- Job: closes the front of a welded vehicle frame at deck height and carries one side of a belt conveyor.
- It fits between two side frames, 540 mm apart, and is welded to their 45 mm high top corners.
- The conveyor's side plate, 10 mm thick, stands on its top face. The plate's middle lies 6.5 mm behind the rail's centre line. The plate has M5 threads in its lower edge, 190 mm either side of the vehicle's middle.
- The plate's outer face must stay clear, since bearings and sensors sit there; it can only be held from below.
- Load: half a conveyor with a 15 kg box, about 130 N.
- The plate must line up with three others after the frame has been welded.
- Dry rooms, wiped with alcohol; five a year.

A 45 mm square tube, 540 mm long and sawn square, matches the corners it is welded to. I use stainless 304 with a 3 mm wall. 130 N is little for it: the section modulus is about 6,400 mm³, so even with all of it at mid-span, 18 N m gives under 3 MPa.

The fixing needs more thought. A screw through the whole tube would squeeze it. Instead, a 9.5 mm hole in the lower wall lets an M5 cap screw and its key into the tube, and the head bears on the inside of the top wall, round a 5.5 mm hole. Only 3 mm of metal is clamped, and a 16 mm screw leaves 13 mm for the plate's thread.

Both pairs of holes are drilled after welding, through one jig, because welding would pull holes drilled earlier out of line. Only a 3.5 mm vent is drilled before, in the lower wall where the middle of one 9.5 mm hole will be: the side frames shut the tube's ends, and without it the hot air would blow through the last seam. The 9.5 mm drill then removes it.

The part in FreeCAD (millimetres):

```python
"""Front top rail. It lies along z with its middle at the origin; x points to the vehicle's front and y down, so the top face is at y = -22.5."""

import FreeCAD as App
import Part
from FreeCAD import Vector

LENGTH, WIDTH = 950, 630
RAIL = 45
WALL = 3
TUBE_R = 3.5
END_X = (LENGTH - RAIL) / 2
SPAN = WIDTH - 2 * RAIL
SIDE_X = (97, 446)
CLEARANCE = {2.5: 2.9, 3: 3.4, 4: 4.5, 5: 5.5, 6: 6.6, 8: 9}
COUNTERBORE = {2.5: 5.2, 3: 6.2, 4: 7.8, 5: 9.5, 6: 11, 8: 15}
Y = Vector(0, 1, 0)


def rounded_bar(w, h, length, r):
    """A bar along z, centred on the origin, with its long edges rounded."""
    bar = Part.makeBox(w, h, length, Vector(-w / 2, -h / 2, -length / 2))
    long_edges = [e for e in bar.Edges if abs(e.BoundBox.ZLength - length) < 0.01]
    return bar.makeFillet(r, long_edges)


def box_tube(w, h, length):
    outside = rounded_bar(w, h, length, TUBE_R)
    inside = rounded_bar(w - 2 * WALL, h - 2 * WALL, length + 2, TUBE_R - WALL)
    return outside.cut(inside)


w = RAIL
h = RAIL
tube = box_tube(w, h, SPAN)

# M5 deck screws: clearance in the top wall, access for the heads through the bottom wall
x = SIDE_X[1] - END_X
reach = h / 2 + 1
holes = []
for z in (-190, 190):
    holes.append(Part.makeCylinder(CLEARANCE[5] / 2, reach, Vector(x, 0, z), -Y))
    holes.append(Part.makeCylinder(COUNTERBORE[5] / 2, reach, Vector(x, 0, z), Y))

result = tube.cut(holes)
Part.show(result)
```
